This is the floor and both side walls of a flooding hull on a dredging crawler. Datum: the rear edge, the centreline and the floor's underside.

- Outside width is 360 mm. A deck frame closes the top at 240 mm.
- A flat rear wall is welded on at the datum. A front plate leans 20°, meeting the walls' tops 552 mm ahead and the floor about 637 mm ahead.
- Four M12 bolts to the track frame stand 64 mm each side of centre, 185 and 480 mm ahead. A 60 mm wide channel is welded across each pair.
- A 36 mm equipment bar crosses at 320 mm.
- Four 18 mm and two 14 mm hoses come up through the floor between the rear wall and the first channel.

When the machine is lifted, the track frame's 126 kg hangs on those bolts. Silt gets in and must get out. Forty a year.

Floor and walls are one piece of 3.04 mm stainless 304, laser-cut and bent twice to a 4 mm inside radius. Three separate plates would need two long corner welds, which pull thin sheet out of true.

The hanging track frame weighs 1.24 kN, about 310 N a bolt. The channels over the bolt rows take that to the walls, so the floor can be thin and largely open. Three windows 300 mm wide and 66 to 90 mm long lie ahead of and between the cross bars and let silt fall out. A fourth, 260 × 95 mm and centred 98 mm ahead of the rear edge, passes the hoses and drains the hull. All have 25 mm corners.

The walls' front edges are cut to the 20° lean, so the front plate lands on them directly. The bolt holes are 13.5 mm.

The model, in CadQuery:

```python
"""Hull tub, drawn where it stands in the machine: x across, y to the rear, z up. The brief's datum lies at x = 0, y = 1110, z = 310."""

import math
import cadquery as cq

T3 = 3.04
T5 = 4.76
R3 = 4
SIDES = (1, -1)
CLEAR = {3: 3.4, 5: 5.5, 6: 6.6, 8: 9, 10: 11, 12: 13.5}
HULL_HALF, FLOOR_Z, DECK_Z, HULL_FRONT, HULL_REAR, RAKE = 180, 310, 555, 560, 1110, 20
WALL_Z = DECK_Z - T5
FLOOR_BAR_YS = (630, 925)
HULL_BOLT_X = 64
FLOOR_WINDOW = (260, 95, 25)
FLOOR_WINDOW_Y = 1012
SILT_WINDOW_W, SILT_WINDOWS = 300, ((550, 70), (716, 90), (852, 66))  # y and length


def tan(a): return math.tan(math.radians(a))


def hull_front(z):
    return HULL_FRONT - (DECK_Z - z) * tan(RAKE)


crease = FLOOR_Z + R3 + T3


def trough(half, floor, radius):
    """A block up to the top of the walls, its two long lower edges rounded."""
    front = hull_front(crease)
    return (
        cq.Workplane("XY", origin=(0, front, floor))
        .box(2 * half, HULL_REAR - front, WALL_Z - floor, centered=(True, False, False))
        .edges("|Y and <Z")
        .fillet(radius)
    )


def window(y, width, length, radius):
    """A cutter through the floor with rounded corners."""
    return (
        cq.Workplane("XY", origin=(0, y, FLOOR_Z))
        .rect(width, length)
        .extrude(T3)
        .edges("|Z")
        .fillet(radius)
    )


tub = trough(HULL_HALF, FLOOR_Z, R3 + T3).cut(trough(HULL_HALF - T3, FLOOR_Z + T3, R3))

rake = (
    cq.Workplane("YZ")
    .polyline([(hull_front(crease), crease), (hull_front(WALL_Z), WALL_Z), (hull_front(crease), WALL_Z)])
    .close()
    .extrude(HULL_HALF, both=True)
)
tub = tub.cut(rake)

bolt_holes = (
    cq.Workplane("XY", origin=(0, 0, FLOOR_Z))
    .pushPoints([(s * HULL_BOLT_X, y) for s in SIDES for y in FLOOR_BAR_YS])
    .circle(CLEAR[12] / 2)
    .extrude(T3)
)
tub = tub.cut(bolt_holes)
tub = tub.cut(window(FLOOR_WINDOW_Y, *FLOOR_WINDOW))  # way for the drive hoses; the hull floods and drains through it
for y, length in SILT_WINDOWS:  # silt falls out between the bars
    tub = tub.cut(window(y, SILT_WINDOW_W, length, 25))

result = tub
```
